- **Job:** outer left wall of a wardrobe cabinet. It carries a door, a shelf, a floor panel, a top, a nailed back and one end of a hanging rail.
- **Datum:** room floor, and the middle of the cabinet's 500 mm depth.
- **Below and above:** 3 mm glides; top's underside at 1,935 mm, with 8 × 30 dowels at ±64 and ±192, half in each board.
- **Front edge:** white ABS edge band, 1 mm thick, glued on over the full height.
- **Floor panel and shelf:** middles at 98 and 1,688 mm. Each has cam bolts at ±200 (11 mm of thread, 5 mm hole) and 8 mm dowels at ±168, 10 mm into this part.
- **Plinths:** 8 mm dowels at ±239, heights 30.5 and 62.5 mm, 10 mm in.
- **Hinge plates:** 214 mm forward, heights 194.5, 738.5, 1,282.5 and 1,826.5 mm; two 3.5 mm screws each, 32 mm apart vertically, reaching 13 mm in.
- **Rail socket:** mid-depth; 5 mm peg at 1,632 mm, 8 mm long, with 3.5 mm screws 16 mm above and below. Load 136 N.
- **Setting:** heated bedroom, white inside and out.
- **Number:** 1,000 a year.

Nearly everything here hangs on holes in one face, so the part stays a plain rectangle: white-faced MDF, sawn to 500 × 1,932 mm, which fills the height from glides to top. It is then bored in a jig.

The thickness is 16 mm. The hinge screws reach 13 mm in, which leaves 3 mm of board over their tips, so the outside stays clean. Their pilots are 2.5 mm across and 12.5 mm deep. Cam bolts and the rail's peg share one 5 mm drill, 12 mm deep. Dowel holes in the face are 10.5 mm deep, half a millimetre more than the dowel needs, for glue.

The top's four dowels stand in the upper edge, in the middle of the thickness, with 4 mm of board on each side. Their holes are 16 mm deep for 15 mm of dowel.

The rail's 136 N is light: on the peg alone it presses 136/(5 × 8) = 3.4 MPa.

The model, in OpenSCAD:

```openscad
// Left side. Inner face on z = 0; y is up from the room floor, and x runs from mid-depth to the rear.

$fn = 96;

HEIGHT = 1960;
DEPTH = 500;  // of the sides
BOARD = 16;
BAND = 1;
FRONT_Y = -DEPTH / 2 - BAND;
TOP_T = 25;
TOP_Z = HEIGHT - TOP_T;
// middles of the boards
FLOOR_Z = 98;
SHELF_Z = 1688;
GLIDE_H = 3;
PLINTH_H = FLOOR_Z - BOARD / 2 - GLIDE_H;
PLINTH_Z = GLIDE_H + PLINTH_H / 2;
PLINTH_SET = 3;  // behind the sides' edges
PLINTH_Y = DEPTH / 2 - PLINTH_SET - BOARD / 2;
SYSTEM = 32;
CAM_Y = 200;
BOLT_HOLE = 5;
BOLT_DEPTH = 12;
DOWEL_D = 8;
DOWEL_L = 30;
DOWEL_IN = 10;  // length in a board's face
DOWEL_Y = CAM_Y - SYSTEM;
FACE_DEPTH = DOWEL_IN + 0.5;
PILOT_D = 2.5;
PILOT_DEPTH = 12.5;
// a top is glued on these at each end, as no machine here bores a flat cam seat in a side
TOP_DOWELS = 4;
TOP_DOWEL_PITCH = 4 * SYSTEM;
TOP_DOWEL_DEPTH = DOWEL_L / 2 + 1;  // in both boards
DOOR_H = 1845;  // height
DOOR_DROP = 2;  // gap under the top
DOOR_Z = TOP_Z - DOOR_DROP - DOOR_H / 2;
HINGES = 4;
HINGE_PITCH = 17 * SYSTEM;
PLATE_SET = 37;
TUBE_Z = 1620;
PEG_UP = 12;
BOTH = [-1, 1];
HINGE_YS = [for (k = [0 : HINGES - 1]) (k - (HINGES - 1) / 2) * HINGE_PITCH];
SOCKET_SCREWS = [for (s = BOTH) [0, TUBE_Z + PEG_UP + s * SYSTEM / 2]];
CAM_SPOTS = [for (z = [FLOOR_Z, SHELF_Z], s = BOTH) [s * CAM_Y, z]];
DOWEL_SPOTS = concat(
    [for (z = [FLOOR_Z, SHELF_Z], s = BOTH) [s * DOWEL_Y, z]],
    [for (s = BOTH, t = BOTH) [s * PLINTH_Y, PLINTH_Z + t * SYSTEM / 2]]
);
TOP_DOWEL_YS = [for (k = [0 : TOP_DOWELS - 1]) (k - (TOP_DOWELS - 1) / 2) * TOP_DOWEL_PITCH];
front = -1;
PLATE_SCREWS = [
    for (y = HINGE_YS, s = BOTH)
        [-front * (FRONT_Y + PLATE_SET), DOOR_Z + y + s * SYSTEM / 2]
];
eps = 0.01;

// Blind holes, down from z = 0
module holes(spots, d, depth) {
    for (p = spots)
        translate([p[0], p[1], -depth])
            cylinder(d = d, h = depth + eps);
}

difference() {
    translate([-DEPTH / 2, GLIDE_H, -BOARD])
        cube([DEPTH, TOP_Z - GLIDE_H, BOARD]);

    holes(DOWEL_SPOTS, DOWEL_D, FACE_DEPTH);
    holes(concat(CAM_SPOTS, [[0, TUBE_Z + PEG_UP]]), BOLT_HOLE, BOLT_DEPTH);
    holes(concat(SOCKET_SCREWS, PLATE_SCREWS), PILOT_D, PILOT_DEPTH);

    translate([0, TOP_Z, -BOARD / 2])
        rotate([-90, 0, 0])
            holes([for (y = TOP_DOWEL_YS) [y, 0]], DOWEL_D, TOP_DOWEL_DEPTH);
}
```
